- Seat for a hydraulic power pack behind a lifting table, fixed to the table's base.
- Datum: outer face of the base's rear channel (y = 0, rearward positive); x = 0 at the pack's middle.
- Channel: underside 15 mm above the floor, 80 mm deep toward the front.
- Pack: 45 kg; foot 160 × 260 mm and 6 mm thick, centred at y = 165 mm. Four M10 × 20 screws from above at x = ±55, y = 50 and 280 mm.
- The tank hangs out 480 mm to the left; the motor vibrates.
- An earth lead needs an M5 screw near the channel.
- Oil drips and dust.
- 60 a year.

The channel is 15 mm above the floor, so a 15 mm plate fits beneath it and lies on the floor at the same time. The floor then carries the pack, and the weld only has to keep it in place against vibration and the overhanging tank.

The plate is 200 × 370 mm. It reaches 65 mm under the channel, for a long seam, and 10 mm past the pack's foot at the rear. The width leaves 20 mm beside the foot on each side.

Nobody can put a nut under it, so the four M10 holes are tapped through. The screws have 14 mm left below the pack's foot, and the plate takes all of it. An M5 thread for the earth lead lies 20 mm behind the channel, in front of the foot, where it can be reached. The outline is laser-cut from S235. The tapping holes, 8.5 mm for M10 and 4.2 mm for M5, are drilled, as a laser can't cut 4.2 mm cleanly through 15 mm.

The part in build123d (millimetres):

```python
"""Pack plate.

The origin is the middle of its underside, on the floor, 120 mm behind the channel's outer face; y points to the rear.
PACK_Y and PACK_PLATE_Y count from the table's middle, with that face at 895. FOOT is a foot of the machine's frame, as thick as this plate.
"""

from collections import namedtuple
from build123d import *

Blank = namedtuple("Blank", "w h t r", defaults=[3])  # a plate about the origin, on z = 0, with its corner radius
Bore = namedtuple("Bore", "at along d depth tapped")


def grid(xs, ys):
    return [(x, y) for x in xs for y in ys]


def both(size, middle=0):
    return (middle - size, middle + size)


def through(t, d, spots, tapped=False):
    """Holes down through a plate."""
    return [Bore((x, y, t), (0, 0, -1), d, t, tapped) for x, y in spots]


FOOT = Blank(300, 250, 15, 10)
PACK_PLATE, PACK_Y, PACK_SPOTS = Blank(200, 370, FOOT.t, 8), 1060, grid(both(55), both(115))
PACK_PLATE_Y, PACK_EARTH = 1015, (85, -100)
PACK_PLATE_HOLES = through(PACK_PLATE.t, 10, [(x, y + PACK_Y - PACK_PLATE_Y) for x, y in PACK_SPOTS], True) + through(PACK_PLATE.t, 5, [PACK_EARTH], True)


def drill(holes):
    """Cuts the holes in the part that is being built."""
    for hole in holes:
        with Locations(Plane(hole.at, z_dir=hole.along)):
            Cylinder(hole.d / 2, hole.depth, align=(Align.CENTER, Align.CENTER, Align.MIN), mode=Mode.SUBTRACT)


def disc(d, z0, z1, at=(0, 0), plane=Plane.XY, mode=Mode.ADD):
    """A round boss or pocket in the part that is being built, between two heights over a plane."""
    with Locations(plane.location * Pos(*at, (z0 + z1) / 2)):
        Cylinder(d / 2, z1 - z0, mode=mode)


def pad(w, h, r, z0, z1, at=(0, 0), plane=Plane.XY, mode=Mode.ADD):
    """The same, as a rectangle with round corners."""
    with BuildSketch(plane.offset(z0)) as outline:
        with Locations(at):
            RectangleRounded(w, h, r) if r else Rectangle(w, h)
    extrude(outline.sketch, z1 - z0, mode=mode)


blank = PACK_PLATE
holes = PACK_PLATE_HOLES
opening = 0

with BuildPart() as sheet:
    pad(blank.w, blank.h, blank.r, 0, blank.t)
    if opening:
        disc(opening, 0, blank.t, mode=Mode.SUBTRACT)
    drill(holes)

result = sheet.part
```
